- Holds one edge of a soft rubber flap over a suction slot in the floor of a pool robot's dirt tray.
- Datum: the line through four tray posts at 56 mm pitch. Each post is 6 mm across, of ASA, with a 2.4 mm hole 8 mm deep in its flat top.
- The flap is silicone, 1.5 mm thick and 188 mm long, with a 4.8 mm hole over each post. Its back edge lies 5 mm behind the line; the slot begins 5 mm in front of it. The flap lies on the slot's rim, which is 2.7 mm wide and level with the post tops.
- The flap must swing up 60° in front, and must be squeezed enough to stay put but not enough to buckle.
- Load: only the bending of the flap in the flow.
- Chlorinated water, 4 to 35 °C. The flap is never replaced.
- 120,000 a year.

Since the flap stays for life, I can do without screws. The bar is moulded in ASA, the same as the posts, and welded to them by ultrasound.

The squeeze must not depend on the welder, so four spigots, 4.6 mm across, pass through the flap's holes and set the gap. They are 1.25 mm long against 1.5 mm of silicone, which squeezes it by a sixth. A tapered pin on each spigot, 2.2 mm at its root, finds the hole in the post and places the bar before welding.

Spigots with flat ends on the flat posts would have nothing to start the melt: the weld would be uneven, and would eat into the spigots that set the gap. So the end of each spigot has a ring-shaped ridge round the pin, 3.5 mm across, 0.3 mm high and 0.6 mm wide at its foot. Spigot and ridge together are 1.55 mm long, so the ridge meets the post before the bar squeezes the 1.5 mm flap. The ridge melts first, and the spigot then stops on the post.

The bar is 8 mm wide, so it stays 1 mm inside both the flap's back edge and the slot. At 186 mm long it clamps nearly the whole flap. It is 3 mm thick, with a small cored hole above each spigot to avoid a thick lump of plastic there. A flat two-plate mould makes it without slides.

The part in build123d (millimetres):

```python
"""Flap bar. Its pins find the tray's posts and its spigots are welded on them, so that the flap is squeezed by a sixth and no more."""

import math
from build123d import *

WALL = 3
DRAFT = 1
SMALL_PILOT = 2.3
BAR_X = 67
BAR_PITCH = 56
INLET_FLAP = (33, 188)
SPIGOT = (4.6, 1.25)
WELD_RIDGE = (3.5, 0.6, 0.3)  # across its crest, width at its foot, and height
BAR_POSTS = [(BAR_X, (k - 1.5) * BAR_PITCH) for k in range(4)]


def tan(degrees):
    return math.tan(math.radians(degrees))


def peg(d, z0, z1, at=(0, 0), draft=DRAFT):
    """A round boss or core pin: d across at z0, narrowing toward z1 (widening, if the draft is negative)."""
    height = abs(z1 - z0)
    plane = Plane((*at, z0), (1, 0, 0), (0, 0, z1 - z0))
    return Solid.make_cone(d / 2, d / 2 - height * tan(draft), height, plane) if draft else Solid.make_cylinder(d / 2, height, plane)


def turned(points):
    """A polygon of (radius, height), revolved about Z."""
    return Solid.revolve(Plane.XZ * Face(Wire.make_polygon(points)), 360, Axis.Z)


with BuildPart() as bar:
    with BuildSketch():
        RectangleRounded(8, INLET_FLAP[1] - 2, 2)
    extrude(amount=WALL, taper=DRAFT)
    with GridLocations(0, BAR_PITCH, 1, len(BAR_POSTS)):
        add([peg(SPIGOT[0], 0, -SPIGOT[1]), peg(SMALL_PILOT, 0, -SPIGOT[1] - 2.5, draft=3)])
        # The ridge round each pin melts first in welding; it is drawn unwelded
        crest, half, high = WELD_RIDGE[0] / 2, WELD_RIDGE[1] / 2, WELD_RIDGE[2]
        add(turned([(crest - half, -SPIGOT[1]), (crest, -SPIGOT[1] - high), (crest + half, -SPIGOT[1])]))
        add(peg(2.4, WALL, 0.5, draft=3), mode=Mode.SUBTRACT)

result = bar.part
```
